- Ties a robot's two legs together at the hips and carries the torso frame.
- Datum: midway between the legs, x to the side, y to the back.
- Below: leg flanges 100 mm square at (±108, 0), each with four M8 threads on an 80 mm square.
- Above: four steel tubes, 20 mm square, at (±108, ±42), joined for good.
- Cables of both legs come up through the flanges' centres and need 30 mm openings.
- A power distributor, 110 × 44 mm, sits in the middle; its M4 screws are at (±50, 0).
- Worst load: a visitor leans on the screen with 60 N, 472 mm above this part.
- Room inside the body shell: about ±180 by ±100, but only ±65 at the middle, where the shell is drawn in at front and back.
- Needed: 100 a year.

The tubes stay on for good and the legs come with threads, so this plate is welded to the four tubes and bolted to the flanges from above. Laser-cut S235 welds well and matches the tubes; it is coated together with the frame.

It measures 320 × 114 mm. Along the long edges 5 mm remains outside the tubes as a ledge for the weld.

The lean gives 60 × 0.472 = 28 N m, which pulls on each tube with about 170 N. Each tube stands midway between two bolts 80 mm apart. The 42 mm of plate between cable hole and edge then sees about 20 MPa at 5 mm thickness. That is a low stress, and the thickness also carries the M4 threads for the distributor.

The bolt holes are 9 mm, to take up welding distortion. The two 30 mm cable holes get snap-in bushings.

The part in CadQuery (millimetres):

```python
"""Hip plate."""

import cadquery as cq

PLATE = 5
COLUMN_X = 108
FLANGE = 100
FLANGE_BOLTS = 80
UPRIGHT = 20
UPRIGHT_Y = 42
FRAME_Y = UPRIGHT_Y + UPRIGHT / 2
CLEAR = {2: 2.4, 2.2: 2.6, 2.5: 2.9, 2.9: 3.4, 3: 3.4, 3.5: 3.9, 4: 4.5, 5: 5.5, 6: 6.6, 8: 9}  # clearance holes
BOTH = (1, -1)


def corners(width, height=None, at=(0, 0)):
    return [(at[0] + i * width / 2, at[1] + j * (height or width) / 2) for i in BOTH for j in BOTH]


def paired(points):
    return [(side * x, y) for side in BOTH for x, y in points]


def flange_bolts():
    return [p for side in BOTH for p in corners(FLANGE_BOLTS, at=(side * COLUMN_X, 0))]


def rounded_plate(width, height, radius, thickness):
    return (
        cq.Workplane("XY")
        .box(width, height, thickness, centered=(True, True, False))
        .edges("|Z")
        .fillet(radius)
    )


HIP_LEAD_D = 30
HUB_SCREWS = 100
thickness = PLATE
drilled = {CLEAR[8]: flange_bolts(), HIP_LEAD_D: paired([(COLUMN_X, 0)]), 4: paired([(HUB_SCREWS / 2, 0)])}

part = rounded_plate(2 * COLUMN_X + FLANGE + 4, 2 * FRAME_Y + 10, 15, thickness)
for diameter, points in drilled.items():
    part = part.faces(">Z").workplane(origin=(0, 0, thickness)).pushPoints(points).hole(diameter)

result = part
```
